- Clamps and seals a suction tube, 3.2 mm outside, in the port of a solvent bottle cap. Loose, it lets the tube slide through; tight, it holds the tube against a 10 N pull.
- Port, measured down from the cap's top face: 1/4-28 UNF, drilled 5.5, full thread to 8.6. A 50° cone seat in PTFE starts at 11.4, 5.5 across, and narrows to 3.4.
- Turned by finger. About a quarter turn should grip, with another quarter in hand for creep.
- Neighbour: a valve stem 7.2 to 8.2 across, 15.6 away. From 19.3 above the top face it widens to a head 20.3 across, and fingers must get in under it.
- Touches acetonitrile, methanol, isopropanol and water at 5 to 40 °C.
- 5,000 a year.

One piece has to be screw, ferrule and seal, and solvent wets it. PFA resists the solvents, is soft enough to close on a tube and, unlike PTFE, can be injection moulded.

The tip is a thin cone, 4.1 outside and 3.25 inside, so its wall is 0.43. At 20° a side against the seat's 25°, its end bears first. A quarter turn drives it 0.23 down and 0.1 in on each side, past the tube's play of 0.025. The nose behind it is 5.2, to pass the port's thread crests.

The hexagon is 6.35 across flats and starts 2 above the cap. Half a turn uses 0.45 of that, so it never lands before the cone is tight. Its top at 7.6 leaves almost 12 under the valve's head for fingers. The flats carry shallow dimples and scallops.

The bore widens upward by 0.5° a side to release its pin, and ends in a 4.5 funnel that guides the tube in.

CAD program (CadQuery, mm):

```python
"""Fitting."""

from math import cos, radians, sin, tan
import cadquery as cq

SLOPE = tan(radians(0.5))  # draft of the bore
CORE_DRAFT = 0.1
PORT_D, PORT_PITCH, TAP_DRILL = 6.35, 0.907, 5.5  # 1/4-28 UNF
SEAT_DEPTH = 11.4
SEAT_ANGLE = 25
HEX_AF = 6.35
HEX_Z = 2
HEX_H = 5.6
HEX_CHAMFER = 0.3
DIMPLE_D, DIMPLE_DEPTH, DIMPLE_Z = 3.1, 0.35, 3.9
SCALLOP_R, SCALLOP_DEPTH, SCALLOP_LEAN, SCALLOP_Z = 2.4, 0.14, 2, 3.6
NOTCH_W, NOTCH_DEPTH, FUNNEL_D, FUNNEL_H = 1.5, 0.3, 4.5, 1.1
RELIEF_D, RELIEF_W = 5.5, 0.8
TUBE_BORE = 3.25  # for 1/8 inch tube
THREAD_L, NOSE_D = 7.2, 5.2  # the nose passes the crests of the port's thread
TIP_D, TIP_ANGLE, BITE = 4.1, 20, 0.04  # a little more slender than the seat: the tip bears first, then a band behind it
FITTING_TOP = HEX_Z + HEX_H
TIP_Z = -SEAT_DEPTH - (TAP_DRILL - TIP_D) / 2 / tan(radians(SEAT_ANGLE)) - BITE / sin(radians(SEAT_ANGLE))


def turn(*points):
    """Revolves an outline of (radius, z) about the z axis."""
    return cq.Workplane("XZ").polyline(points).close().revolve(360, (0, 0, 0), (0, 1, 0))


def ball_radius(d, h):
    """Of a spherical cap d across and h high."""
    return (d * d / 4 + h * h) / (2 * h)


flat, ball = HEX_AF / 2, ball_radius(DIMPLE_D, DIMPLE_DEPTH)
corner, thread, run_out = flat / cos(radians(30)), PORT_D / 2, PORT_PITCH / 2
nose = NOSE_D / 2 - CORE_DRAFT / 2
scallop = (
    cq.Workplane("XZ")
    .moveTo(0, -SCALLOP_R)
    .threePointArc((SCALLOP_R * sin(radians(45)), -SCALLOP_R * cos(radians(45))), (SCALLOP_R, 0))
    .lineTo(SCALLOP_R, HEX_H)
    .lineTo(0, HEX_H)
    .close()
    .revolve(360, (0, 0, 0), (0, 1, 0))
    .rotate((0, 0, 0), (0, 1, 0), -SCALLOP_LEAN)
    .translate((flat + SCALLOP_R - SCALLOP_DEPTH, 0, SCALLOP_Z))
)
dimples = (
    cq.Workplane("XY", origin=(0, 0, DIMPLE_Z))
    .polarArray(flat + ball - DIMPLE_DEPTH, 0, 360, 3)
    .sphere(ball)
)
notches = (
    cq.Workplane("XY", origin=(0, 0, FITTING_TOP))
    .polarArray(flat, 60, 360, 4)
    .rect(flat, NOTCH_W)
    .extrude(-NOTCH_DEPTH)
)

fitting = (
    cq.Workplane("XY", origin=(0, 0, HEX_Z))
    .polygon(6, 2 * corner)
    .extrude(HEX_H)
    .rotate((0, 0, 0), (0, 0, 1), 30)
    .intersect(turn((0, HEX_Z), (corner + 0.02, HEX_Z), (corner - 0.2, FITTING_TOP - HEX_CHAMFER),  # eases the corners
                    (flat - 0.1, FITTING_TOP), (0, FITTING_TOP)))
    .cut(dimples)
)
for angle in (60, 180, 300):
    fitting = fitting.cut(scallop.rotate((0, 0, 0), (0, 0, 1), angle))
fitting = (
    fitting.cut(notches)
    .union(turn((0, TIP_Z), (TIP_D / 2, TIP_Z), (nose, TIP_Z + (nose - TIP_D / 2) / tan(radians(TIP_ANGLE))),  # cone tip
                (NOSE_D / 2, -THREAD_L), (thread, run_out - THREAD_L), (thread, HEX_Z - RELIEF_W),
                (RELIEF_D / 2, HEX_Z - RELIEF_W + run_out), (RELIEF_D / 2, HEX_Z), (0, HEX_Z)))
    .cut(turn((0, TIP_Z), (TUBE_BORE / 2, TIP_Z),
              (TUBE_BORE / 2 + (FITTING_TOP - TIP_Z) * SLOPE, FITTING_TOP - FUNNEL_H),
              (FUNNEL_D / 2, FITTING_TOP), (0, FITTING_TOP)))
)

result = fitting
```
